Each of two lift towers needs a stand that holds its back upright. Two a year.

Datum: the tower's back plane and the top of a steel foot plate, 180 × 180 × 10 mm.
- The tower has M8 threads 35 mm either side of its middle, at 60, 185 and 310 mm above the foot.
- One of the two towers also has a 6.6 mm hole in the middle of its back, 335 mm above the foot. A grease gun's needle must reach the lift's screw through it.
- The foot reaches 100 mm behind the back plane. Its own M8 screws are 32.5 and 77.5 mm behind the plane, 45 mm either side of the middle, and need a key from above.
- The tower's face must lie flat on the stand.

The lift carries about 35 kg, some 300 mm in front of the back plane, which makes 103 N m tipping forward. It moves slowly, but its aim must not wander. There is weld spatter about.

103 N m is little for steel; what counts is stiffness and a flat face. A folded channel gives both from one sheet, and for two pieces it needs no tooling.

I use 4 mm S235, laser-cut and bent: a web 350 mm high and 160 mm wide over the bends, with a flange down each side. The flanges make the stand 92 mm deep at the foot, where the moment is greatest, and taper to 32 mm at the top. At the lowest tower screws it is still 82 mm deep. There I is about 850,000 mm⁴, and the stress is 103,000 × 60 / 850,000 = 7 MPa.

Six 9 mm holes in the web match the tower. The back is open, so a key reaches both the tower's screws and those of the foot. The lower edge is welded to the foot plate from inside the channel, which keeps the tower's face free of weld.

A plain web would shut the one tower's grease hole: it ends 15 mm above the hole's middle. So the web has a seventh hole for the needle, in its middle and 335 mm above the foot. It is 12 mm wide, so that nobody takes it for a screw hole, and leaves 9 mm of sheet above it. Both stands have it.

The part in CadQuery (millimetres):

```python
"""Stand. x: across; y: up, from half the web's height, 175 above the foot plate; z: backward from the tower's back plane."""

import cadquery as cq

STAND_W, STAND_H, STAND_T = 144, 350, 4  # width: between the bends
STAND_FLANGE_TOP, STAND_FLANGE_FOOT = 24, 84  # out from the bend
STAND_BOLT_D, STAND_BOLT_X = 9, 35
STAND_ROWS, STAND_ROW_PITCH, STAND_ROW_Y = 3, 125, 10
STAND_GREASE_D, STAND_GREASE_Y = 12, 160  # a grease gun's needle passes here; wider than the screw holes, so that it gets no screw

t = STAND_T
bend_r = 2 * t  # outside; t inside
width = STAND_W + 2 * bend_r

# side view, with the flanges' sloping edge
metal = (
    cq.Workplane("YZ")
    .polyline([
        (-STAND_H / 2, 0),
        (STAND_H / 2, 0),
        (STAND_H / 2, bend_r + STAND_FLANGE_TOP),
        (-STAND_H / 2, bend_r + STAND_FLANGE_FOOT),
    ])
    .close()
    .extrude(width / 2, both=True)
    .edges("|Y and <Z")
    .fillet(bend_r)
)

# channel between the flanges
channel = (
    cq.Workplane("XY", origin=(0, 0, t))
    .box(width - 2 * t, STAND_H, bend_r + STAND_FLANGE_FOOT, centered=(True, True, False))
    .edges("|Y and <Z")
    .fillet(t)
)
metal = metal.cut(channel)

bolt_holes = (
    cq.Workplane("XY", origin=(0, STAND_ROW_Y, 0))
    .rarray(2 * STAND_BOLT_X, STAND_ROW_PITCH, 2, STAND_ROWS)
    .circle(STAND_BOLT_D / 2)
    .extrude(t)
)
grease_hole = (
    cq.Workplane("XY")
    .center(0, STAND_GREASE_Y)
    .circle(STAND_GREASE_D / 2)
    .extrude(t)
)

result = metal.cut(bolt_holes).cut(grease_hole)
```
